A touchscreen's box stands beside a machine's stage, and this piece holds it up from a foot on the bench. Foot and box are 174 mm apart. At each end four M4 screws, on a 23 mm square about the same upright axis, reach in 8.5 mm from the foot and 9.7 mm from the box. The operator may push the screen's upper edge backwards with 100 N, 334 mm above the foot. The foot's own screw heads begin 24 mm from the axis. It stands in a dry room in full view. One goes into each of 20 machines a year.

The push bends the post at its foot with 100 × 334 = 33,400 N·mm.

A length of 30 × 30 mm T-slot profile in 6063 suits this. It already has four ports on a 23 mm square, so each end needs only tapping M4, 14 mm deep, and no end plates or welds. It comes anodised, which is finish enough for a visible post.

With the ports tapped, the section's second moment is about 31,000 mm⁴. The bending stress is 33,400 × 15 / 31,000 = 16 MPa, far below what the alloy bears. The screws work harder: two of them hold the moment over 23 mm, at 0.73 kN each.

The saw cuts it to 174 mm. Both ends must be square, because they alone set the screen upright. The profile's sides stay 9 mm clear of the foot's screw heads, so a key reaches them.

The part in CadQuery (millimetres):

```python
"""Screen post."""

import cadquery as cq

TAP_DRILL = {3: 2.5, 4: 3.3, 5: 4.2, 6: 5, 8: 6.8}

PROFILE, SLOT, LIP, GROOVE_W, GROOVE_SIDE, GROOVE_DEEP = 30, 8.2, 2.1, 16.5, 4.7, 9  # T-slot profile 30 x 30, slot 8
PROFILE_R, PORT_PITCH = 1.5, 23  # corner radius; the four M4 screw ports
PORT_THREAD = 14
SCREEN_POST_L = 174


def profile(length):
    face, floor = PROFILE / 2, GROOVE_W / 2 - (GROOVE_DEEP - GROOVE_SIDE)
    half = [(face, SLOT / 2), (face - LIP, SLOT / 2), (face - LIP, GROOVE_W / 2), (face - GROOVE_SIDE, GROOVE_W / 2), (face - GROOVE_DEEP, floor)]
    groove = cq.Workplane("XY").polyline(half + [(x, -y) for x, y in reversed(half)]).close().extrude(length)
    body = (
        cq.Workplane("XY")
        .box(PROFILE, PROFILE, length, centered=(True, True, False))
        .edges("|Z")
        .fillet(PROFILE_R)
    )
    for i in range(4):
        body = body.cut(groove.rotate((0, 0, 0), (0, 0, 1), 90 * i))
    return (
        body.faces(">Z")
        .workplane(origin=(0, 0, length))
        .hole(TAP_DRILL[8])
        .faces(">Z")
        .workplane(origin=(0, 0, length))
        .rarray(PORT_PITCH, PORT_PITCH, 2, 2)
        .hole(TAP_DRILL[4])
    )


post = profile(SCREEN_POST_L)
for end, z in ((">Z", SCREEN_POST_L), ("<Z", 0)):
    post = (
        post.faces(end)
        .workplane(origin=(0, 0, z))
        .rarray(PORT_PITCH, PORT_PITCH, 2, 2)
        .hole(4, PORT_THREAD)  # tapped M4
    )

result = post
```
